- Turns two cranks, one at each end, that together raise a 500 kg pallet by half a turn. Slow: 7.5 rpm.
- Positions from the middle, the same on both sides.
- Reducer: hollow shaft, bore 30 mm, to 55.5 mm, with a keyway for an 8 x 7 mm key. The shaft is pushed through it from one side.
- Bearings: bore 30 mm, from 72.5 to 88.5 mm, their rings bonded on.
- Cranks: bore 30 mm, from 90.5 to 109.6 mm, each on an 8 x 7 mm key 18 mm long that is put in after the bearing. Both must point the same way.
- Loads: 165 N m in at the middle. When the pallet's load stands to one side, one crank takes up to 130 N m of it and 4.2 kN, acting 120 mm from the middle.

Since every neighbour has a 30 mm bore and the shaft must pass right through the reducer, a single diameter is simplest: 29.98 mm, ground over its full 218 mm. It ends half a millimetre inside the cranks' outer faces.

The weakest place is where a crank's key seat comes out of the bearing. Counting only a 26 mm core there, 4.2 kN x 32 mm gives 78 MPa in bending and 130 N m gives 38 MPa in torsion, easy for C45.

All three key seats lie in one line, so both cranks point the same way. The middle one is 80 mm long. The outer ones run out at the shaft's ends, so that square-ended keys fit and bear over their whole length. An 18 mm key bears with 8,700 N / (18 x 3) = 160 MPa.

The bar is turned with a tailstock, its key seats are milled, and it is ground, then blackened.

The model, in CadQuery:

```python
"""Crankshaft."""

import cadquery as cq

CRANK_T = 19.05
LEAD = 0.5
BLOCK_T = 18.8
PLAY = 0.1
INNER_X = 150.5
INNER_BLOCK_X = INNER_X - 1 - PLAY - BLOCK_T / 2
ROD_X = INNER_BLOCK_X - BLOCK_T - 1 - PLAY
CRANK_X = ROD_X - BLOCK_T / 2 - 1 - PLAY - CRANK_T  # the crank's inner face
CRANK_BORE = 30

KEYS = {10: (3, 3, 1.8, 1.4), 16: (5, 5, 3, 2.3), 19: (6, 6, 3.5, 2.8), 25: (8, 7, 4, 3.3), 30: (8, 7, 4, 3.3), 32: (10, 8, 5, 3.3)}  # DIN 6885: width, height, depth in shaft and hub
HUB_KEY, CRANK_KEYS = (CRANK_BORE, 0, 80), [(CRANK_BORE, s * (CRANK_X + 9.5), 28) for s in (1, -1)]  # the cranks' seats run out at the shaft's ends


def key_place(d, z):
    """The floor of a key seat on the +y side of a shaft along z."""
    return cq.Workplane("ZX", origin=(0, d / 2 - KEYS[d][2], z))


def key_seat(d, z, length):
    return key_place(d, z).slot2D(length, KEYS[d][0]).extrude(KEYS[d][1])


SHAFT_D, SHAFT_END = CRANK_BORE - 0.02, CRANK_X + CRANK_T - 0.5

result = (
    cq.Workplane("XY")
    .circle(SHAFT_D / 2)
    .extrude(SHAFT_END, both=True)
    .faces("<Z or >Z")
    .edges()
    .chamfer(LEAD)
)
for key in (HUB_KEY, *CRANK_KEYS):
    result = result.cut(key_seat(*key))
```
